A lifting trolley's mast drops through its base and needs something to stand on. The datum is the mast's axis at the underside of the lower base plate, which is 239 mm above the floor. The mast's foot measures 76.2 mm fore and aft and 69 mm across, and it must come to rest 44 mm below the datum. It presses down with at most 2.6 kN, the weight of the whole machine and its load. Leg pins with spring clips hang below the plate 90 mm to either side, 49 mm ahead of the axis, and must stay reachable. Keep at least 150 mm above the floor, and let water run out. We need 400 a year.

This is a seat hung under a plate, so a U of 6 mm S355, laser cut and bent twice, does the job in one piece. Its upper edges are welded to the plate, and its open ends let water out.

The U is 50 mm deep outside, which puts its floor 44 mm below the plate and its underside 189 mm above the ground. It is 76.2 mm long, the same as the mast, so that the mast's flanges stand on it as well as its webs.

Across, it measures 152 mm. That straddles the mast with room for the bends and stays 14 mm inside the line of the clips. Half of 2.6 kN acts about 60 mm from each wall; on a strip 76 mm wide and 6 mm thick this gives about 170 MPa, even if the walls gave no help. The inside radius of 10 mm lets S355 bend without cracking.

The model, in OpenSCAD:

```openscad
/*
Stirrup.

The origin is on the mast's axis at the stirrup's underside, 50 mm below the datum; x runs across the machine, z up.
*/

$fn = 96;

SHEET = 6;
BEND_R = 10;
STIRRUP_W = 152;
STIRRUP_H = 50;
MAST_D = 76.2;

eps = 0.01;

// Rectangle standing on the x axis, its two lower corners rounded
module round_bottom(w, h, r) {
    hull() {
        for (x = [-1, 1])
            translate([x * (w / 2 - r), r])
                circle(r = r);
        translate([-w / 2, r])
            square([w, h - r]);
    }
}

module inside() {
    translate([0, SHEET])
        round_bottom(STIRRUP_W - 2 * SHEET, STIRRUP_H - SHEET + eps, BEND_R);
}

module stirrup() {
    rotate([90, 0, 0])
        linear_extrude(height = MAST_D, center = true)  // the mast's flanges stand on it too
            difference() {
                round_bottom(STIRRUP_W, STIRRUP_H, BEND_R + SHEET);
                inside();
            }
}

stirrup();
```
